The battery of an outdoor robot comes out through its left side, behind this removable cover; 100 covers are needed a year. The opening is in a flat wall 4.5 mm thick. In millimetres behind the axle and above the ground, its corners are (88, 542), (304, 542), (558, 334), (558, 240), (270, 240) and (88, 400), rounded by 16, 40, 20, 12, 12 and 20. An aluminium liner 2 mm behind the wall takes M4 screws at (106, 520), (300, 520), (542, 325), (542, 262), (285, 262) and (106, 412), and backs a soft foam gasket, 3 mm thick, 9 mm wide along the two slanting sides and 16 mm along the others. The liner's own opening is smaller than the wall's, by 20 mm at the slanting sides and by 32 to 40 mm at the others. The cover must lie flush, give gloved fingers a hold once the screws are out, and allow for 40 K of heating or cooling.

Apart from the handhold and the ribs cemented behind it this is a flat plate, and a flat plate could simply be cut from sheet. The handhold has to be sunk, because the cover must be flush, so I vacuum-form 4.5 mm ABS over a shallow tool and then rout the outline.

The pocket is 118 x 26 mm and 12 mm deep, in the upper half, with walls that lean by 8° for release. The outline follows the opening with a 1 mm seam all round.

The screws furthest apart are 507 mm from each other. Against the aluminium liner, 40 K moves each of them by about 0.6 mm. Holes of 6 mm for M4 screws leave 1 mm, and washers cover them.

The longest edge between two screws is 311 mm, along the slanting side. A plain sheet bows there, even on a soft gasket. Squeezed by a third, soft sponge rubber pushes back with about 0.02 N/mm², which on 9 x 311 mm makes 56 N. A strip of ABS 120 mm wide and 4.5 mm thick would bow by 11 mm under that with its ends free to turn, and by 2.2 mm with them clamped, but the gasket is squeezed by only 1 mm. So behind a plain sheet it loses two thirds of its squeeze or more, and the edge stands about as far proud.

A plain sheet, then, neither seals well nor lies flush between its screws. So I cement ABS ribs, 5 mm thick and 25 mm high, on edge behind the four long sides, 3 mm inside the edges of the liner's opening. They are mitred where two of them meet, and their other ends stop short of the opening's rounded corners. A rib raises the strip's second moment of area from 911 to 29 500 mm⁴, which makes it 32 times as stiff and brings the 11 mm down to 0.34 mm. On the slanting side the rib ends 20 and 32 mm short of the screws, which adds 0.1 mm. That edge therefore stands about 0.4 mm proud at most, and its gasket keeps some 0.6 mm of its squeeze or more.

The part in FreeCAD (millimetres):

```python
"""Left door."""

import math

import FreeCAD as App
import Part
from FreeCAD import Vector

WALL = 4.5
SEAM = 1
COVER_HOLE = 6  # the M4 screws have room for 40 K either way, under their washers
DOOR_GRIP = (204, 469, 118, 26)
GRIP_DEEP = 12
DOOR = [(88, 542), (304, 542), (558, 334), (558, 240), (270, 240), (88, 400)]
DOOR_SCREWS = [(106, 520), (300, 520), (542, 325), (542, 262), (285, 262), (106, 412)]
DOOR_WAY = [(120, 508), (314, 508), (524, 336), (524, 280), (255, 280), (120, 398)]  # the liner's opening; its corners are rounded by 12
RIB_T, RIB_H, RIB_GAP = 5, 25, 3  # thickness, height, and how far inside the liner's opening
RIB_ENDS = (132, 512)  # clear of the rounded corners


def outline(corners, gap=0, z=0):
    """A convex wire at height z through corners (x, y, radius), drawn in by the gap."""
    points = [Vector(x, y, z) for x, y, radius in corners]
    count = len(points)
    bends = []
    for i, point in enumerate(points):
        back = (points[i - 1] - point).normalize()
        ahead = (points[(i + 1) % count] - point).normalize()
        inward = (back + ahead).normalize()
        half = back.getAngle(ahead) / 2
        tip = point + inward * (gap / math.sin(half))
        radius = corners[i][2] - gap
        if radius > 0:
            reach = radius / math.tan(half)
            middle = tip + inward * (radius / math.sin(half) - radius)
            bends.append((tip + back * reach, middle, tip + ahead * reach))
        else:
            bends.append((tip,))
    edges = []
    for i, bend in enumerate(bends):
        if len(bend) == 3:
            edges.append(Part.Arc(*bend).toShape())
        edges.append(Part.makeLine(bend[-1], bends[(i + 1) % count][0]))
    return Part.Wire(edges)


def door_shape(gap=0, z=0):
    corners = [(*corner, radius) for corner, radius in zip(DOOR, (16, 40, 20, 12, 12, 20))]
    return Part.Face(outline(corners, gap, z))


def grip(length, height, inset):
    """The hollow of a finger grip, down from z = 0; with an inset, its back in a sheet of that thickness."""
    x = (length + 8 + 2 * inset) / 2
    y = (height + 8 + 2 * inset) / 2
    r = 10 + inset
    corners = [(-x, -y, r), (x, -y, r), (x, y, r), (-x, y, r)]
    bottom = -GRIP_DEEP - inset
    taper = (30 - bottom) * math.tan(math.radians(8))
    hollow = Part.makeLoft([outline(corners, taper, bottom), outline(corners, 0, 30)], True, True)
    edges = [e for e in hollow.Edges if abs(e.CenterOfMass.z - bottom) < 0.01]
    return hollow.makeFillet(2 + inset, edges)


def door_skin(inset):
    """All that lies behind a door's face at that depth."""
    skin = Part.makeBox(560, 390, 40, Vector(323 - 280, 391 - 195, -inset - 40))
    hollow = grip(*DOOR_GRIP[2:], inset)
    skin = skin.cut(hollow.translated(Vector(DOOR_GRIP[0], DOOR_GRIP[1], 0)))
    # the rim of the grip; the box's own edges are longer
    rim = [e for e in skin.Edges if abs(e.CenterOfMass.z + inset) < 0.01 and e.Length < 200]
    return skin.makeFillet(WALL + 1.5 - inset, rim)


def liner_way(gap):
    """The liner's opening with sharp corners, drawn in by the gap."""
    return Part.Face(outline([(x, y, 0) for x, y in DOOR_WAY], gap, -WALL))


door = door_skin(0).common(door_shape(SEAM, -30).extrude(Vector(0, 0, 60)))
door = door.cut(door_skin(WALL))

# ribs, cemented on edge behind the four long sides
down = Vector(0, 0, -RIB_H)
ribs = liner_way(RIB_GAP).extrude(down).cut(liner_way(RIB_GAP + RIB_T).extrude(down))
ribs = ribs.common(
    Part.makeBox(RIB_ENDS[1] - RIB_ENDS[0], 390, RIB_H + 2, Vector(RIB_ENDS[0], 391 - 195, -WALL - RIB_H - 1))
)
door = door.fuse(ribs).removeSplitter()

for x, y in DOOR_SCREWS:
    door = door.cut(Part.makeCylinder(COVER_HOLE / 2, WALL + 2, Vector(x, y, -WALL - 1)))

result = door
Part.show(result)
```
